At the end of each arm of a four-rotor aircraft, this part joins a lift motor to a 16 mm aluminium tube. Measure from the point where the rotor's upright axis meets the tube's axis, x outward. The tube ends at x = −45. A 6 mm hollow dowel, 19 mm long, crosses it upright at x = −60, and an M4 bolt and nut seat on the dowel's ends.

The motor's base has four M4 threads, 6 mm deep, on a 30 mm circle at 45° to the arm, and a spigot 17.9 across and 1 long. Three 3 mm leads run side by side from the motor into the tube. A clip over them takes two 2.2 mm tapping screws from below at (−19, ±7.6). The motor lifts 48 N, turns the mount with up to 1.2 N m, and twists the tube with 1 N m. The yearly need is 1,600.

A round socket parallel to a flat seat suits milling from a 6061 block. The sleeve is cut and bored standing, then the underside and the top lying.

The tube is bonded into a 16.1 mm socket. Over 27 mm of length, 1 N m gives only 0.09 MPa of shear in the glue. The sleeve is 21 mm outside, which leaves a wall of 2.45. The 6 mm dowel hole is reamed, because it sets the motor upright, and flats 19 mm apart let bolt and nut seat on the dowel.

The seat is a 48 mm disc, 3 mm thick, so an M4 × 8 screw gets 5 of the base's 6 mm of thread. An 18 mm hole takes the spigot. A channel 10 mm wide leads the three leads, 9 mm together, from the seat into the tube.

The neck flares on a tangent from sleeve to disc, and is pocketed underneath to save weight. A shallow groove rings the sleeve.

The part in FreeCAD (millimetres):

```python
"""Motor mount."""

import math
import FreeCAD as App
import Part
from FreeCAD import Vector

SIDES = (-1, 1)
ARM_REACH = 375  # centre to motor axis
M4_CLEAR = 4.3
TAPPING_CLEAR = 2.5
TUBE_D = 16
TUBE_END = 330
SOCKET_D = TUBE_D + 0.1  # a slip fit on drawn tube, which epoxy fills
DOWEL_HOLE_D = 6
SLEEVE_D, SLEEVE_START, SLEEVE_END = 21, -72, -44
SOCKET_END = TUBE_END - ARM_REACH + 0.3
NECK_END, NECK_SPREAD = -22, 23  # the neck's top and bottom sweep out to this half width; the flare trims them
NECK_POCKET, NECK_POCKET_Z, NECK_POCKET_R = [(-41.5, 7.5), (-25, 13.5)], -3.2, 3.2  # underneath
SEAT_R, SEAT_Z, SEAT_T = 24, -2, 3
SEAM_X, SEAM_W, SEAM_DEEP = -66.5, 1, 0.4  # the line that sets off the sleeve's collar
MOUNT_BOLT_X, SPOT_D, SPOT_Z = -60, 10, 9.5
WIRE_HOLE_D, WIRE_HOLE_Z, CHANNEL_X = 10, 2.8, -35  # a channel as wide as the hole runs from the seat to this centre
CLIP_SCREW_AT = (-19, 7.6)
PILOT_D = 18
SEAT_VENT_D, SEAT_VENT_R, SEAT_VENT_ANGLES = 11, 16.5, (-90, 0, 90)
MOTOR_PCD = 30  # standard face of 42 and 43 mm motors: 4 x M4 on 30
X_AXIS = Vector(1, 0, 0)


def turned(x, y, degrees):
    a = math.radians(degrees)
    return x * math.cos(a) - y * math.sin(a), x * math.sin(a) + y * math.cos(a)


FLARE = math.degrees(math.asin(SEAT_R / math.hypot(SLEEVE_END, SLEEVE_D / 2)) - math.atan2(SLEEVE_D / 2, -SLEEVE_END))
MOTOR_HOLES = [turned(MOTOR_PCD / 2, 0, 45 + 90 * k) for k in range(4)]
SEAT_VENTS = [turned(SEAT_VENT_R, 0, angle) for angle in SEAT_VENT_ANGLES]
CLIP_SCREWS = [(CLIP_SCREW_AT[0], side * CLIP_SCREW_AT[1]) for side in SIDES]


def plan_face(points, middle, z):
    """A face at height z through points, closed by an arc through middle."""
    points = [Vector(x, y, z) for x, y in points]
    arc = Part.Arc(points[-1], Vector(middle[0], middle[1], z), points[0]).toShape()
    return Part.Face(Part.Wire(Part.makePolygon(points).Edges + [arc]))


def flare_plan():
    x, y = turned(0, SEAT_R, FLARE)
    r = SLEEVE_D / 2
    points = [(x, y), (SLEEVE_END, r), (SLEEVE_END - 1, r), (SLEEVE_END - 1, -r), (SLEEVE_END, -r), (x, -y)]
    return plan_face(points, (SEAT_R, 0), -SLEEVE_D)


def mount_body():
    """Sleeve, neck and seat without their holes."""
    # each point of the round end lies at the same angle about its centre as its partner on the flat end
    corner = math.degrees(math.atan2(SEAT_T / 2, NECK_SPREAD))
    angles = [corner, 180 - corner, 180 + corner, 315, 360 - corner, 360 + corner]
    arcs = []
    for start, end in zip(angles, angles[1:]):
        points = [Vector(SLEEVE_END, *turned(SLEEVE_D / 2, 0, angle)) for angle in (start, (start + end) / 2, end)]
        arcs.append(Part.Arc(*points).toShape())
    round_end = Part.Wire(arcs)
    flat_end = Part.makePolygon([
        Vector(NECK_END, NECK_SPREAD, SEAT_Z),
        Vector(NECK_END, -NECK_SPREAD, SEAT_Z),
        Vector(NECK_END, -NECK_SPREAD, SEAT_Z - SEAT_T),
        Vector(NECK_END, SEAT_T / 2, SEAT_Z - SEAT_T),
        Vector(NECK_END, NECK_SPREAD, SEAT_Z - SEAT_T),
        Vector(NECK_END, NECK_SPREAD, SEAT_Z),
    ])
    neck = Part.makeLoft([round_end, flat_end], True, True)
    seat = Part.makeBox(3 * SEAT_R, 3 * SEAT_R, SEAT_T, Vector(NECK_END, -1.5 * SEAT_R, SEAT_Z - SEAT_T))
    flare = flare_plan().extrude(Vector(0, 0, 2 * SLEEVE_D))
    sleeve = Part.makeCylinder(SLEEVE_D / 2, SLEEVE_END - SLEEVE_START, Vector(SLEEVE_START, 0, 0), X_AXIS)
    return neck.fuse(seat).common(flare).fuse(sleeve).removeSplitter()


def neck_pocket():
    corners = [(x, -y) for x, y in NECK_POCKET] + [(x, y) for x, y in NECK_POCKET[::-1]]
    outline = Part.makePolygon([Vector(x, y, NECK_POCKET_Z) for x, y in corners + corners[:1]])
    pocket = Part.Face(outline).extrude(Vector(0, 0, -SLEEVE_D))
    return pocket.makeFillet(NECK_POCKET_R, [e for e in pocket.Edges if e.BoundBox.ZLength > 1])


def through_hole(x, y, diameter):
    return Part.makeCylinder(diameter / 2, 2 * SLEEVE_D, Vector(x, y, -SLEEVE_D))


# the tube is bonded in its socket, which holds 30 N m against the propeller's 1 N m of gyroscopic moment
socket = Part.makeCylinder(SOCKET_D / 2, SOCKET_END - SLEEVE_START, Vector(SLEEVE_START, 0, 0), X_AXIS)
mount = mount_body().cut(socket)
mount = mount.makeChamfer(0.5, [e for e in mount.Edges if abs(e.CenterOfMass.x - SLEEVE_START) < 0.01])

seam = Part.makeCylinder(SLEEVE_D, SEAM_W, Vector(SEAM_X, 0, 0), X_AXIS)
seam = seam.cut(Part.makeCylinder(SLEEVE_D / 2 - SEAM_DEEP, SEAM_W, Vector(SEAM_X, 0, 0), X_AXIS))
mount = mount.cut(seam)

wire_hole = Part.makeCylinder(WIRE_HOLE_D / 2, NECK_END - SOCKET_END, Vector(SOCKET_END, 0, WIRE_HOLE_Z), X_AXIS)
mount = mount.cut(wire_hole)
mount = mount.cut(neck_pocket())

half = WIRE_HOLE_D / 2
channel = plan_face(
    [(CHANNEL_X, -half), (-CHANNEL_X, -half), (-CHANNEL_X, half), (CHANNEL_X, half)],
    (CHANNEL_X - half, 0),
    SEAT_Z,
).extrude(Vector(0, 0, SLEEVE_D))
mount = mount.cut(channel).removeSplitter()

for side in SIDES:
    spot = Part.makeCylinder(SPOT_D / 2, SLEEVE_D / 2, Vector(MOUNT_BOLT_X, 0, side * SPOT_Z), Vector(0, 0, side))
    mount = mount.cut(spot)

holes = [through_hole(MOUNT_BOLT_X, 0, DOWEL_HOLE_D)]
holes += [through_hole(x, y, M4_CLEAR) for x, y in MOTOR_HOLES]
holes += [through_hole(x, y, TAPPING_CLEAR) for x, y in CLIP_SCREWS]
holes += [through_hole(x, y, SEAT_VENT_D) for x, y in SEAT_VENTS]
holes.append(through_hole(0, 0, PILOT_D))
for hole in holes:
    mount = mount.cut(hole)

result = mount
Part.show(result)
```
